At the tip of a crane boom a link swings on the outside of each side plate. A through pin is impossible, because a cylinder's rod works between the plates. Each link needs its own pivot, carried by one plate alone.

Datum is the plate's outer face. The plate is aluminium, 2 mm thick, with a reamed 4 mm hole. The link is 2 mm thick, has a 4 mm hole, and runs from 2.95 to 4.95 mm outside the face; another link moves in the space under it, but not at the pivot. Inside the plate there is 8.75 mm of free depth before the rod's eye.

The link pulls or pushes across the pivot with up to 150 N. The pivot must neither turn nor tilt in the thin plate, and the link must come off with hand tools. Rain and little oil. Two per crane, so 80 a year.

The load acts 3.95 mm outside the plate, a tilting moment of 150 × 3.95 = 590 N·mm. A pin pressed into 2 mm of aluminium would soon work loose, so I clamp it.

A hexagon collar, 7 mm across flats, sits on the plate. A 1.6 mm spigot centres it in the hole, and an M3 stud goes on inward for a nut. With 3.5 mm from centre to edge, the collar would tip over its edge at 170 N of clamping. To bear all round, a 7 mm face with a 4 mm hole needs the force within (7² + 4²) / (8 × 7) = 1.16 mm of its centre, so 590 / 1.16 = 510 N keeps the collar flat. That is three times the tipping limit, and puts 123 MPa in the stud's 2.3 mm neck. The stud reaches 3.5 mm inside the plate, which leaves depth for nut and washer.

The collar is 2.85 mm thick and holds the link off the plate. Beyond it a 3.97 mm journal ends 0.2 mm outside the link, tapped M2.5 for a retaining screw.

Hexagon bar gives the spanner flats for nothing. 303 turns well and resists rain.

The part in CadQuery (millimetres):

```python
"""Link stub."""

from math import sqrt
import cadquery as cq

EDGE = 0.3  # lead-in chamfer
PLAY = 0.03
COARSE = {2.5: 0.45, 3: 0.5, 4: 0.7}
POINT = 0.3  # height of a 118 degree drill point over its diameter
RELIEF_D, RELIEF = 2.3, 1  # diameter and length of an M3 stud's neck
SHEET = 2
BOOM_W = 23.5
BRACKET_W = 18
PIN_D = 4
PIN_PLAY = 0.2
BOOM_OUT = BOOM_W / 2 + SHEET
SHORT_Y = BOOM_OUT + PIN_PLAY  # inner face of the other link, which moves under this one
LONG_Y = SHORT_Y + (BOOM_W - BRACKET_W) / 2
LONG_END = LONG_Y + SHEET + PIN_PLAY
COLLAR_AF, STUB_SPIGOT, STUB_STUD, STUB_TAP = 7, 1.6, 3.9, 4.3  # a dome nut draws each link stub's collar tight on the boom's side


def turned(points):
    """A turned piece, through (diameter, z)."""
    return (
        cq.Workplane("XZ")
        .polyline([(d / 2, z) for d, z in points])
        .close()
        .revolve(360, (0, 0, 0), (0, 1, 0))
    )


def tapped(z, size, tap_depth):
    """The room that drill and tap leave, going down from z."""
    pitch = COARSE[size]
    d, depth = size - pitch, tap_depth + 2 * pitch
    return turned([
        (0, z), (size, z), (size, z - tap_depth), (d, z - tap_depth),
        (d, z - depth), (0, z - depth - POINT * d),
    ])


LINK_STUB_L = LONG_END - BOOM_OUT
COLLAR_L = LONG_Y - BOOM_OUT - PIN_PLAY / 2
COLLAR_D = COLLAR_AF + 1.2
SPIGOT_D = PIN_D - PLAY
STUD_END = -STUB_SPIGOT - STUB_STUD

LINK_STUB = [
    (0, STUD_END),
    # An M3 stud with its relief
    (RELIEF_D, STUD_END), (3, STUD_END + 0.35),
    (3, -STUB_SPIGOT - RELIEF), (RELIEF_D, -STUB_SPIGOT - RELIEF), (RELIEF_D, -STUB_SPIGOT),
    # spigot
    (SPIGOT_D - 0.4, -STUB_SPIGOT), (SPIGOT_D, -STUB_SPIGOT + 0.2), (SPIGOT_D, 0),
    # collar
    (COLLAR_D - 1, 0), (COLLAR_D, 0.5), (COLLAR_D, COLLAR_L - 0.5), (COLLAR_D - 1, COLLAR_L),
    # pin
    (SPIGOT_D, COLLAR_L), (SPIGOT_D, LINK_STUB_L - EDGE), (SPIGOT_D - 2 * EDGE, LINK_STUB_L),
    (0, LINK_STUB_L),
]

hexagon = cq.Workplane("XY").polygon(6, 2 * COLLAR_AF / sqrt(3)).extrude(2 * LINK_STUB_L, both=True)

stub = turned(LINK_STUB).cut(tapped(LINK_STUB_L, 2.5, STUB_TAP)).intersect(hexagon)

result = stub
```
